The bone between knuckle and middle joint of a cord-driven prosthetic finger; the thumb uses it too. Datum: knuckle pin's axis; x to the fingertip, z to the back.

- Pins Ø5.5, parallel, at x 0 and 29.5.
- Palm and fingertip each offer a slot 7.3 wide between cheeks with round noses of 7 mm radius.
- Both joints bend from 0 to 90° and must stop at straight.
- A Ø0.8 cord runs underneath at z −5.8, pulling up to 144 N. Its nearest guides are 11.5 mm behind the knuckle pin (8.4 mm in the thumb) and 7.4 mm beyond the other. The knuckle should close first.
- A rubber band opens each joint, 5 oz at the knuckle and 8 oz at the other. Each spans 14 mm, centred at x 0.6, z 7.1 (falling 6° toward the fingertip) and x 32.1, z 5.9. Palm and tip each hold one end on a post 4.4 wide, which faces this piece at x 0 and x 34.9. The palm also has a shoulder at x 4, and the tip one at x 23.2.
- Push: 25 N backward or sideways, 40 mm beyond the second pin.
- Fingers stand 20.6 mm apart.
- 1,750 a year.

Backward pushes bend this piece, so it is printed solid in PLA, lying on its belly with the layers along the finger. A sideways push bends the knuckle's tongue most where it leaves the cheeks, 62.5 mm from the push: 25 × 62.5 = 1,560 N·mm on a section 6.8 mm wide and 10.6 mm high gives 19 MPa, against some 50 MPa for PLA along its layers.

A tongue at each end, 6.8 mm wide and of 5.3 mm radius, runs in the neighbour's slot. The 5.8 mm pin holes are the bearings.

With the finger straight, the cord's lever is 5.8 mm at both joints, so it is the lighter band that lets the knuckle start first: it resists with (5 × 7.1) / (8 × 5.9) = 0.75 of the middle joint's moment. To keep the knuckle ahead, its cord guide stands 13 mm from the pin, while the middle joint's stands 8.4 mm from its own. Even without the guides' rounding, the cord's lever at 90° is then 12.6 mm at a finger's knuckle against 9.4 mm at the middle joint. Between the guides the cord rides over a saddle of 6 mm radius, so it never bends over a sharp edge.

On the back, a half post at each joint holds its end of the band. It meets the neighbour's half end to end when the finger is straight. At the knuckle that contact is the whole stop, since the shoulders there stay 0.4 mm apart: the backward push, 25 × 69.5 = 1,740 N·mm, presses the ends together 7.2 mm above the pin with 240 N, or 18 MPa, which PLA bears. At the middle joint the shoulders meet too. The body is about 17 mm wide, which leaves over 3 mm between fingers.

CAD program (build123d, mm):

```python
"""First segment."""

import math
from functools import cache
from build123d import *

PLAY = 0.4
FIRST_LENGTH = 29.5
FINGER_W = 16
NOSE_R = 7
BELLY = 8
KNUCKLE_SHOULDER, MIDDLE_SHOULDER = 4, -6.3
TONGUE_W, TONGUE_R, SLOT_W = 6.8, 5.3, 7.3  # pushed sideways, a tongue meets its cheeks at 2.4 degrees, before it binds on its pin
CORD_HOLE = 2
CORD_Z = -5.8
CORD_RELIEF_Z = -3.5
CORD_AHEAD, CORD_BEHIND = NOSE_R + PLAY, BELLY + PLAY  # the cord's guides, from a middle joint's pin
KNUCKLE_AHEAD = 13
SADDLE_R, CORD_GROOVE = 6, 2.9  # the round back over which the cord crosses a first segment
POST_SPAN, POST_W, POST_HOOK, POST_FLARE, POST_TOP, TRENCH, BAND_T = 14, 4.4, 0.6, 1.5, 1.6, 1.9, 1
KNUCKLE_BAND, MIDDLE_BAND, MIDDLE_SEAM = Pos(0.6, 0, 7.1) * Rot(0, 6, 0), Pos(2.6, 0, 5.9), 5.4
PIN_HOLE = 5.8
FIRST_ROWS = [(3, -8.4, 8.4, -BELLY, 8.2, 3.4, 3.4, 0), (11, -8.5, 8.5, -BELLY, 8.6, 3.1, 3.4, 0), (25, -8, 8, -BELLY, 7.2, 3.2, 3.4, 0)]


def row_at(rows, x):
    """The row at x, on curves that pass through the given rows and never overshoot them."""
    k = max(i for i in range(len(rows) - 1) if i == 0 or rows[i][0] <= x)
    step = rows[k + 1][0] - rows[k][0]
    t = (x - rows[k][0]) / step

    def slope(i, c):
        p, q = [(rows[j + 1][c] - rows[j][c]) / (rows[j + 1][0] - rows[j][0]) for j in (max(i - 1, 0), min(i, len(rows) - 2))]
        return 2 * p * q / (p + q) if p * q > 0 else 0

    return [(1 + 2 * t) * (1 - t) ** 2 * a + t * t * (3 - 2 * t) * b + step * t * (1 - t) * ((1 - t) * slope(k, c) - t * slope(k + 1, c))
            for c, (a, b) in enumerate(zip(rows[k], rows[k + 1]))]


def section(row, wall, points, crown):
    """One outline across x, wall inside the skin; crown(x, y) gives the height of a sculpted top."""
    x, y0, y1, z0, z1, above, below, mid = row
    spots = []
    for k in range(points):
        across, up = math.sin(2 * math.pi * (k + 0.5) / points), -math.cos(2 * math.pi * (k + 0.5) / points)
        power = above if up > 0 else below
        reach = (abs(across) ** power + abs(up) ** power) ** (-1 / power)
        y = (y0 + y1) / 2 + ((y1 - y0) / 2 - wall) * reach * across
        high = (crown(x, y) if crown else z1) - mid if up > 0 else mid - z0
        spots.append(Vector(x, y, mid + (high - wall) * reach * up))
    return Wire([Edge.make_spline(spots, periodic=True, parameters=list(range(points + 1)))])


def skin(rows, steps, points=32, wall=0.0, crown=None):
    """A smooth solid through the rows; with wall, the room inside it, which runs past both ends."""
    first, last = rows[0][0] - wall, rows[-1][0] + wall
    return Solid.make_loft([section(row_at(rows, first + (last - first) * k / steps), wall, points, crown) for k in range(steps + 1)])


@cache
def band_posts(flare=0):
    """Both posts of a joint as one island, hooked at each end; the joint's seam parts it."""
    with BuildPart() as posts:
        for z, hook in ((-4, 0), (BAND_T / 2, 0), (BAND_T / 2 + POST_HOOK, POST_HOOK), (POST_TOP, POST_HOOK)):
            with BuildSketch(Plane.XY.offset(z)):
                SlotOverall(POST_SPAN + 2 * hook, POST_W + flare * hook)
        loft(ruled=True)
    return posts.part


@cache
def band_trench():
    with BuildPart() as trench:
        with BuildSketch(Plane.XY.offset(-BAND_T / 2)) as plan:
            Rectangle(POST_SPAN + 2 * TRENCH, SLOT_W)
            fillet(plan.vertices().group_by(Axis.X)[-1], SLOT_W / 2 - 0.4)
        extrude(amount=12)
    return trench.part


with BuildPart() as part:
    add(skin(FIRST_ROWS, 4, 24))
    with BuildSketch(Plane.XZ):  # hollows for the palm's nose and the fork's
        Circle(CORD_AHEAD)
        Polygon((0, -12), (CORD_AHEAD, -12), (CORD_AHEAD, 0), (KNUCKLE_SHOULDER + PLAY, 0), (KNUCKLE_SHOULDER + PLAY, 12), (0, 12), align=None)
        with Locations((FIRST_LENGTH, 0)):
            Circle(BELLY)
            Polygon((0, -12), (0, 12), (MIDDLE_SHOULDER, 12), (MIDDLE_SHOULDER, 0), (-BELLY, 0), (-CORD_BEHIND, CORD_RELIEF_Z), (-CORD_BEHIND, -12), align=None)
    extrude(amount=FINGER_W, both=True, mode=Mode.SUBTRACT)
    with BuildSketch(Plane.XZ):  # both tongues
        SlotCenterPoint((FIRST_LENGTH / 2, 0), (0, 0), 2 * TONGUE_R)
    extrude(amount=TONGUE_W / 2, both=True)
    chamfer(part.edges().filter_by(GeomType.CIRCLE).filter_by(lambda e: abs(e.radius - TONGUE_R) < 0.01), 0.3)
    for place, flare, seam, keep in ((KNUCKLE_BAND, 0, 0, Keep.TOP), (Pos(FIRST_LENGTH, 0, 0) * MIDDLE_BAND, POST_FLARE, FIRST_LENGTH + MIDDLE_SEAM, Keep.BOTTOM)):
        add(place * band_trench(), mode=Mode.SUBTRACT)
        add((place * band_posts(flare)).split(Plane.YZ.offset(seam), keep))
    with BuildSketch(Plane.XZ):
        with Locations((0, 0), (FIRST_LENGTH, 0)):
            Circle(PIN_HOLE / 2)
    extrude(amount=FINGER_W, both=True, mode=Mode.SUBTRACT)
    chamfer(part.edges().filter_by(GeomType.CIRCLE).filter_by(lambda e: abs(e.radius - PIN_HOLE / 2) < 0.01), 0.3)
    for x, reach in ((0, KNUCKLE_AHEAD), (FIRST_LENGTH, CORD_BEHIND)):  # the cord's track under each tongue
        with Locations((x, 0, CORD_Z)):
            Cylinder(CORD_HOLE / 2 - 0.05, 2 * reach, rotation=(0, 90, 0), mode=Mode.SUBTRACT)
    with Locations((KNUCKLE_AHEAD, 0, CORD_Z)):  # the cord lifts out of this groove as the knuckle bends
        Box(KNUCKLE_AHEAD, CORD_GROOVE, BELLY, align=(Align.MAX, Align.CENTER, Align.MAX), mode=Mode.SUBTRACT)
    crest = (KNUCKLE_AHEAD + FIRST_LENGTH - CORD_BEHIND) / 2
    with BuildSketch(Plane.XZ):  # the saddle, under a roof that leads the cord's end over it
        with Locations((crest, CORD_Z)):
            Polygon((-7, -BELLY), (7, -BELLY), (7, 0), (4, 2), (-4, 2), (-7, 0), align=None)
            Circle(SADDLE_R, align=(Align.CENTER, Align.MAX), mode=Mode.SUBTRACT)
    extrude(amount=CORD_HOLE / 2, both=True, mode=Mode.SUBTRACT)

result = part.part
```
